In a car cassette deck one rubber belt drives two flywheels in opposite directions. A free-running pulley has to turn the belt round between them. One is needed per deck, 200,000 a year.

- It runs on a fixed steel post, 2 mm in diameter. Measured from the post's shoulder, which is 4 mm across, a slit retaining washer begins at 3.4 mm. The washer is 4 mm across and 0.4 mm thick.
- The belt is 1.2 mm square, runs on its corner, and its middle must lie 1.8 mm from the shoulder.
- The smallest wheel that the belt already bends round has a pitch radius of 3.6 mm, and turns at 2,400 rpm in play and 4,800 in winding.
- The belt pulls with roughly half a newton on each side.
- No bearing may be added, and the pulley must run quietly without service.

A light pull and no added bearing point to acetal running directly on the steel post. The bore is 2.12 mm, and the hub is 3.2 mm long, so the pulley has 0.2 mm of end play under the washer.

I choose a pitch radius of 4.5 mm. The belt then bends less than on the motor's pulley, and the idler turns slower than the motor, at 2,400 x 3.6 / 4.5 = 1,920 rpm in play.

The groove has 45 degree flanks that fit the belt's sides, and a flat 0.4 mm wide at the bottom. Its middle lies 1.8 mm from the shoulder. To leave a rim below the groove, the outside reaches 0.4 mm further down than the hub, and the washer lies partly in the recess of 4.6 mm that this makes.

Two slides in the mould form the groove, and the gate is in the top face, away from belt and bore.

CAD program (OpenSCAD, mm):

```openscad
// Idler pulley, as it hangs under the deck's 0.8 mm sheet.
//
// z = 0 is the top of the sheet. The post's shoulder is at z = -1.7, and the washer begins at z = -5.1.

$fn = 96;

T = 0.8;
PLAY = 0.2;
RUN = 2.12;
POST_COLLAR = 0.9;
SHORT_POST = 4.3;
IDLER_R = 4.5;
BELT = 1.2;
BELT_Z = -3.5;

low = -T - SHORT_POST + PLAY;
high = -T - POST_COLLAR;
rim = IDLER_R + 0.4;

// The section of a belt groove of pitch radius r, from above.
function vee(r) =
    let (deep = BELT / sqrt(2))
    [
        [r + 0.4, BELT_Z + deep + 0.4],
        [r - deep + 0.2, BELT_Z + 0.2],
        [r - deep + 0.2, BELT_Z - 0.2],
        [r + 0.4, BELT_Z - deep - 0.4],
    ];

rotate_extrude()
    polygon([
        [RUN / 2, low],
        [RUN / 2, high],
        [rim, high],
        each vee(IDLER_R),
        [rim, low - 0.4],
        [2.3, low - 0.4],
        [2.3, low],
    ]);
```
